Pairs of links form a crawler chain of 190 mm pitch that pulls up to 120 kN; this is the left one, and 9,400 are needed a year. Origin is the pin's axis in the chain's middle plane. A 37 mm pin, reaching 100 mm out, is pressed into one end, and a 59 mm bushing into the other, 190 mm along. Sprocket teeth 68 mm wide pass between the links. Rollers run 60 mm below the pin line on treads 36 to 85 mm out, beside flanges 16 mm high. The shoe lies 45 mm above the line, on M20 bolts at 64 mm along, 64 mm out, and 126 mm along, 57 mm out; their square nuts are 36 mm wide and 18 mm high. The neighbouring link's bushing ends 64 mm out at the pin, with a 60.5 mm seal round it. Grit and shocks are constant.

Pin and bushing ends must overlap from link to link, so the body is offset: the bushing's end lies 38 to 60 mm out, the pin's end from 61 mm. Shocks and this number call for a forging in 42CrMo4. It is parted between the two ends, with 5° of draft and 2 mm of stock on rail and shoe face. The rail is induction-hardened.

The inner face at 38 mm leaves 4 mm beside the sprocket's teeth. At the bushing's eye about 900 mm² carries half the pull, 60 kN, or some 65 MPa.

The pin needs a long grip. A 68 mm boss reaches out to 98 mm, above the roller's flange, and the seal's seat stops at 71 mm, so 27 mm hold the pin.

A window through the middle takes the nuts. They seat 22 mm above the pin line, under 23 mm of steel, and the window's ends stand 1 mm from their flats, so they can't turn while the bolts are tightened from outside.

The part in CadQuery (millimetres):

```python
"""Left link."""

from math import acos, radians, sin, tan
import cadquery as cq

PITCH = 190
RAIL, SHOE_FACE, EAR_R = 60, 45, 42
LINK_MID = 60.5
LINK_OUT = 83
EAR_GAP = 1.5
PIN_BOSS_D, PIN_BOSS_FACE = 68, 98
LINK_STOCK, FORGE_DRAFT = 2, 5
PIN_D = 37
BUSHING_D = 59
SEAL_D, SEAL_FLOOR = 60.5, 71  # the bushing's end enters this seat and shields the seal
NUT_SEAT, WINDOW_END, WINDOW_TOP = 22, 45, -26
SHOE_BOLT_HOLE = 21
SHOE_BOLTS = [(64, 64), (126, 57)]  # x, y on each link


def shape(corners, y=0):
    """A closed outline at y, seen from the side, through rounded corners (x, z, radius)."""
    spots = [cq.Vector(x, z) for x, z, r in corners]
    outline = cq.Workplane("XZ", origin=(0, y, 0))
    for k, (_, _, r) in enumerate(corners):
        back, ahead = ((spots[j] - spots[k]).normalized() for j in (k - 1, (k + 1) % len(spots)))
        half = acos(max(-1, back.dot(ahead))) / 2
        a, b = (spots[k] + way * (r / tan(half)) for way in (back, ahead))
        crown = spots[k] + (back + ahead).normalized() * (r / sin(half) - r)
        outline = outline.lineTo(a.x, a.y) if k else outline.moveTo(a.x, a.y)
        outline = outline.threePointArc((crown.x, crown.y), (b.x, b.y))
    return outline.close()


def link_half(toward):
    """One half of a link seen from the side, with stock on rail and shoe face: round the pin (toward = 1) or the bushing (-1)."""
    top, bottom, finger = SHOE_FACE + LINK_STOCK, -RAIL - LINK_STOCK, PITCH - WINDOW_END
    corners = [(finger, top, 4), (34, top, 10), (22, EAR_R, 10), (-EAR_R, EAR_R, EAR_R - 1), (-EAR_R, -12, EAR_R - 1), (-10, bottom, 12),
               (finger + 5, bottom, 5), (finger - 13, -30, 6), (finger - 27, -20, 8), (finger - 17, 10, 8), (finger, NUT_SEAT + 3, 4)]
    return [(PITCH / 2 + toward * (x - PITCH / 2), z, r) for x, z, r in corners]


def link_window():
    x0, x1, arch = WINDOW_END, PITCH - WINDOW_END, 23
    return [(x0, NUT_SEAT, 4), (x0, 0, 12), (x0 + arch, WINDOW_TOP, 12), (x1 - arch, WINDOW_TOP, 12), (x1, 0, 12), (x1, NUT_SEAT, 4)]


def drafted_half(toward):
    """One half of the forging, narrowing with the draft away from the parting."""
    depth = LINK_OUT - LINK_MID - EAR_GAP / 2
    root = shape(link_half(toward), LINK_MID + toward * EAR_GAP / 2).val()
    tip = root.offset2D(-depth * tan(radians(FORGE_DRAFT)), "intersection")[0]
    tip = tip.translate(cq.Vector(0, toward * depth, 0))
    return cq.Workplane(obj=cq.Solid.makeLoft([root, tip], True))


def link_forging():
    """The offset body, parted between its two ears, with the boss that grips the pin."""
    boss, height = PIN_BOSS_D / 2, PIN_BOSS_FACE - LINK_OUT
    outer = LINK_MID + EAR_GAP / 2
    web = shape(link_half(1), outer).extrude(EAR_GAP).intersect(shape(link_half(-1), outer).extrude(EAR_GAP))
    pin_boss = (
        cq.Workplane("XY", origin=(0, LINK_OUT, 0))
        .polyline([(0, -1), (boss + 4, -1), (boss, 3), (boss - height * tan(radians(FORGE_DRAFT)), height), (0, height)])
        .close()
        .revolve(360, (0, 0, 0), (0, 1, 0))
    )
    return web.union(drafted_half(1)).union(drafted_half(-1)).union(pin_boss)


# rail and shoe face machined flat
machined = cq.Workplane("XY", origin=(PITCH / 2, 0, -RAIL)).box(
    2 * PITCH, 4 * PIN_BOSS_FACE, RAIL + SHOE_FACE, centered=(True, True, False)
)

link = (
    link_forging()
    .intersect(machined)
    .cut(shape(link_window()).extrude(LINK_OUT, both=True))
    .cut(cq.Workplane("XZ").circle(PIN_D / 2).extrude(PIN_BOSS_FACE, both=True))
    .cut(cq.Workplane("XZ").center(PITCH, 0).circle(BUSHING_D / 2).extrude(PIN_BOSS_FACE, both=True))
    .cut(cq.Workplane("XZ").circle(SEAL_D / 2).extrude(SEAL_FLOOR, both=True))
    .cut(
        cq.Workplane("XY", origin=(0, 0, NUT_SEAT - 1))
        .pushPoints(SHOE_BOLTS)
        .circle(SHOE_BOLT_HOLE / 2)
        .extrude(SHOE_FACE)
    )
)

result = link
```
